This part keeps a propeller's plastic hub on its shaft. The propeller runs both ways under water, so no direction of turning may loosen it.

Taking the seat inside the hub as zero, and measuring outward:

- The hub has a round well, 16.2 mm across and 28 mm deep, above the seat. The shaft's hole through the seat is 12 mm.
- The shaft is stainless, with an M10 × 1.5 thread from 1 to 16 mm, where it ends.
- A cross pin drives the hub, so this part carries only thrust: up to 100 N outward when the propeller runs astern.
- Nothing may stand out of the well.
- Crews remove it with hand tools to reach the shaft seal.
- Seawater, up to 800 rpm.
- 48 a year.

The well leaves no room for a spanner, so the nut is round, 16 mm across, and is driven from its end. It is turned from 316, like the shaft, so the two don't corrode each other. At 28 mm long it ends flush with the hub.

The M10 thread is 18 mm deep and takes all of the shaft's thread. Beyond it lies a 7 mm crown with a slot 2 mm wide and 2.5 mm deep for a driver.

A thread alone would work loose in one direction or the other. The crown therefore has an M4 hole through its middle. A set screw there bears on the shaft's end and jams the two threads against each other, whichever way the propeller turns.

The nut presses on the acetal in a ring between 12 and 15 mm across. 100 N on 64 mm² is 1.6 MPa, which acetal stands easily.

The part in build123d (millimetres):

```python
"""Hub nut."""

import functools
from math import hypot
from build123d import *

hub_length = 72
hub_gap = 2
nut_seat = 44
nut_d = 16


def section(outside, inside=(), edge=0.5, start=0.0):
    """Half the section of a round piece along Z. Steps are (diameter, length), or (diameter, length, end diameter) for a taper.
    Outside corners are chamfered by edge, except beside a groove."""
    total, corners = sum(step[1] for step in outside), []
    for steps, way in ((outside, 1), (inside or [(0, total)], -1)):
        run, z = [], start
        for k, (d, length, *end) in enumerate(steps):
            near = [steps[j][0] for j in (k - 1, k + 1) if 0 <= j < len(steps)]
            groove = len(near) == 2 and length <= 6 and all(way * (other - d) > 0 for other in near)
            run += [(d / 2, z, groove), ((end or [d])[0] / 2, z + length, groove)]
            z += length
        corners += run[::way]
    corners = [c for c, before in zip(corners, corners[-1:] + corners) if hypot(c[0] - before[0], c[1] - before[1]) > 1e-6]
    points = []
    for before, here, after in zip(corners[-1:] + corners, corners, corners[1:] + corners[:1]):
        at, into, out = Vector(here[:2]), Vector(here[:2]) - Vector(before[:2]), Vector(after[:2]) - Vector(here[:2])
        cut = min(edge, 0.45 * into.length, 0.45 * out.length)
        square = into.normalized().cross(out.normalized()).Z > 0.99 and here[0] > 0 and not (before[2] or after[2]) and cut > 0.15
        points += [at - into.normalized() * cut, at + out.normalized() * cut] if square else [at]
    return Plane.XZ * Face(Wire.make_polygon(points))


def drill(at, along, d, depth):
    """The metal that a hole takes away."""
    return Solid.make_cylinder(d / 2, depth, Plane(at, z_dir=along))


def round_piece(outside, inside=(), edge=0.5, start=0.0):
    with BuildPart() as part:
        revolve(section(outside, inside, edge, start), Axis.Z)
    return part.part


hub_top = hub_gap + hub_length
nut_length, nut_slot, nut_crown = hub_top - nut_seat - 2, (1.984, 2.5), 7


def nut_blank():
    return round_piece([(nut_d, nut_length)], [(10, 18), (8.5, nut_length - nut_crown - 18), (0, nut_crown)])


@functools.cache
def make_hub_nut():
    """A screw through its crown jams on the shaft's end, so that neither way of turning loosens it."""
    with BuildPart() as part:
        add(nut_blank())
        add(drill((0, 0, nut_length), (0, 0, -1), 4, nut_crown), mode=Mode.SUBTRACT)
        with Locations((0, 0, nut_length)):
            Box(2 * nut_d, nut_slot[0], 2 * nut_slot[1], mode=Mode.SUBTRACT)
    return part.part


result = make_hub_nut()
```
